Please design the ring that protects the rim of a 2.2 kg rescue drone when it knocks against rubble at walking pace, outdoors, in dust and sun. It also closes the joint between the drone's two thin shells.

Measure from the craft axis and the floor. Both shells end at radius 248. There the upper shell's inside face is at z = 53.4 and rises inward at 30 degrees; the lower one's is at z = 45.9 and falls inward at 36 degrees. The shells are 1.0 and 1.1 mm thick. Internal ribs end at radius 245.5, so nothing may reach further in. The shells are drawn together by screws elsewhere, and the ring must come off when they part. The transport case leaves 275 mm of radius. One per craft, 50 a year.

Knocks, sun and a joint to seal call for rubber. EPDM stands weather well, and a simple two-plate press mould suits a plain ring.

The gap between the shells widens inward, and I use that to hold the ring. A web fills it from radius 246 to 248.1, so the closed shells hold it like a dovetail. The gap is 7.3 mm high at the rim and 10.1 mm at the web's inner edge. With a web of just that height nothing would squeeze it, and a ring moulded slightly low would sit loose and let dust in. So the web is 0.2 mm higher on each of its two sloping faces, 7.7 mm and 10.5 mm in all, and the shells press on it all round. No glue is needed, and the ring lifts out once the upper shell is off. I ask the shells' designer that a shell which is glued to its screw posts with the ring in place be held down on them until the glue sets; otherwise the ring props it up by as much as 0.4 mm, and the squeeze is lost.

Outside, a lip 10 mm high and 1.9 mm thick stands in front of the shells' edges and takes the knock first. It brings the craft to 500 mm across. It covers the whole lower edge and the inner part of the upper one. Its outer corners are rounded to 1.5 mm.

The model, in CadQuery:

```python
"""Bumper. A rubber ring with a rebate for the edge of each shell."""

import math
import cadquery as cq

RIM_R, SHELL_R = 250, 248
BUMPER_Z, BUMPER_SEAT_R = (44, 54), 246
CREST, SKIRT, CROWN_R = (157, 103.6), (260, 47.4), 1400
UPPER_T = 1
LOWER_T = 1.1
BELLY_Z = 29
KNEE_R = 227
CHINE = (260, 53.4)
SQUEEZE = 0.2  # the web is higher than the gap by this on each sloping face, so that the shells press on it


def roof(r, inset=UPPER_T):
    """Height and slope of the upper shell's inside at radius r."""
    dx, dz = SKIRT[0] - CREST[0], SKIRT[1] - CREST[1]
    chord = math.hypot(dx, dz)
    depth = math.sqrt(CROWN_R**2 - (chord / 2) ** 2)
    centre_x = (CREST[0] + SKIRT[0]) / 2 + depth * dz / chord
    centre_z = (CREST[1] + SKIRT[1]) / 2 - depth * dx / chord
    slope = math.asin((r - centre_x) / (CROWN_R - inset))
    return centre_z + (CROWN_R - inset) * math.cos(slope), slope


def chine(r, inset=LOWER_T):
    """Height of the lower shell's sloping inside at radius r."""
    slope = math.atan2(CHINE[1] - BELLY_Z, CHINE[0] - KNEE_R)
    return BELLY_Z + (r - KNEE_R) * math.tan(slope) + inset / math.cos(slope)


edge, (low, high) = SHELL_R + 0.1, BUMPER_Z
seats = [(edge, roof(edge)[0] + SQUEEZE), (BUMPER_SEAT_R, roof(BUMPER_SEAT_R)[0] + SQUEEZE),
         (BUMPER_SEAT_R, chine(BUMPER_SEAT_R) - SQUEEZE), (edge, chine(edge) - SQUEEZE)]
bumper = (
    cq.Workplane("XZ")
    .polyline([(edge, low), (RIM_R, low), (RIM_R, high), (edge, high), *seats])
    .close()
    .revolve(360, (0, 0, 0), (0, 1, 0))
    .edges(cq.selectors.RadiusNthSelector(-1))
    .fillet(1.5)
)

result = bumper
```
